Needed: 60,000 compound gears a year for a small toy's drive train. The piece slows its input by 3.5 and passes the motion on to a gear that slows it by 4. It turns freely at about 440 rpm, dry.

Measured along its fixed 1.5 mm steel pin from the left wall, in mm:
- Right wall at 9.0.
- Driving pinion: 8 teeth, shift +0.35, from 0.2 to 6.5, centre 9 away.
- On that pinion's shaft, a wheel 14.7 across from 6.5 to 8.3.
- Driven gear: 40 teeth, shift −0.35, from 0.9 to 3.1, floating 0.25 each way, centre 12.5 away.
- All teeth module 0.5, 20 degrees.
- Output torque with the motor stalled: 2.7 mN·m.

The ratios fix 28 teeth on the wheel and 10 on the pinion. With so few teeth the pinion would be deeply undercut, so it is shifted by +0.35. The wheel takes −0.35, and both centre distances stay nominal.

The order along the pin follows from the neighbours. The pinion runs from 0.2 to 4.0 mm, covering the driven gear at both ends of its float. The wheel follows, up to 5.8, and passes 0.7 mm from the next wheel. A slim 3.1 mm hub fills the rest up to 8.8, so the two walls keep the gear in place with 0.4 mm of play.

It is moulded in acetal, which slides dry on the steel pin in a 1.62 bore. At 2.7 / 2.5 = 1.1 N the tooth load is slight. The gate sits in a notch 0.5 mm deep in the hub's end, so its scar never rubs on the wall.

The part in FreeCAD (millimetres):

```python
"""Second idler. z runs along the pin from left to right; the left wall, the brief's zero, is at z = -18.3."""

import FreeCAD as App
import Part
from FreeCAD import Vector
from math import acos, cos, pi, radians, sin, tan

SIDES = (-1, 1)  # left, right
MODULE, PRESSURE_ANGLE = 0.5, 20
PINION_FORM, WHEEL_FORM = (0.35, 1, 1.3, 0), (-0.35, 1.05, 1.25, 0.06)
IDLER_TEETH = 28
LAST_PINION_TEETH = 10
PIN_L = 12
IDLER_BORE = 1.62
BAY_X = (-18.3, -9.3)  # the idlers run between these two walls
IDLER_X = (BAY_X[0] + 0.2, BAY_X[1] - 0.2)
IDLER_FACE = 1.8
SECOND_WHEEL_X = -14.3
IDLER_HUB = 3.1
GATE_NOTCH = (1.1, 0.5)  # an idler's gate lies in a notch of its hub, under the face that runs on the wall: width and depth


def teeth(z, count, form):
    """Involute spur teeth; one points along x."""
    shift, addendum, dedendum, backlash = form
    pitch, angle = MODULE * count / 2, radians(PRESSURE_ANGLE)
    base, root, tip = pitch * cos(angle), pitch + MODULE * (shift - dedendum), pitch + MODULE * (shift + addendum)
    involute = lambda a: tan(a) - a
    half = lambda r: (MODULE * (pi / 2 + 2 * shift * tan(angle)) - backlash) / (2 * pitch) + involute(angle) - involute(acos(min(base / r, 1)))
    low, edges = max(base, root), []
    flank = [low + (tip - low) * t for t in (0, 0.1, 0.3, 0.65)] + [tip]
    for k in range(count):
        at = lambda r, s, n=k: Vector(r * cos(2 * pi * n / count + s * half(r)), r * sin(2 * pi * n / count + s * half(r)), z)
        for s in SIDES:
            edges += [Part.Arc(*(at(r, s) for r in radii)).toShape() for radii in (flank[:3], flank[2:])]
            if low > root:
                edges.append(Part.makeLine(at(root, s), at(low, s)))
        edges += [Part.makeLine(at(tip, -1), at(tip, 1)), Part.makeLine(at(root, 1), at(root, -1, k + 1))]
    return Part.Face(Part.Wire(Part.sortEdges(edges)[0]))


pinion_teeth = LAST_PINION_TEETH
wheel_x = SECOND_WHEEL_X

notch_w, notch_depth = GATE_NOTCH
pinion = teeth(IDLER_X[0], pinion_teeth, PINION_FORM).extrude(Vector(0, 0, wheel_x - IDLER_X[0]))
wheel = teeth(wheel_x, IDLER_TEETH, WHEEL_FORM).extrude(Vector(0, 0, IDLER_FACE))
hub = Part.makeCylinder(IDLER_HUB / 2, IDLER_X[1] - wheel_x, Vector(0, 0, wheel_x))
bore = Part.makeCylinder(IDLER_BORE / 2, PIN_L, Vector(0, 0, IDLER_X[0]))
notch = Part.makeBox(notch_w, IDLER_HUB, notch_depth, Vector(-notch_w / 2, 0, IDLER_X[1] - notch_depth))

gear = pinion.multiFuse([wheel, hub]).removeSplitter()
gear = gear.cut(bore).cut(notch).removeSplitter()

result = gear
Part.show(result)
```
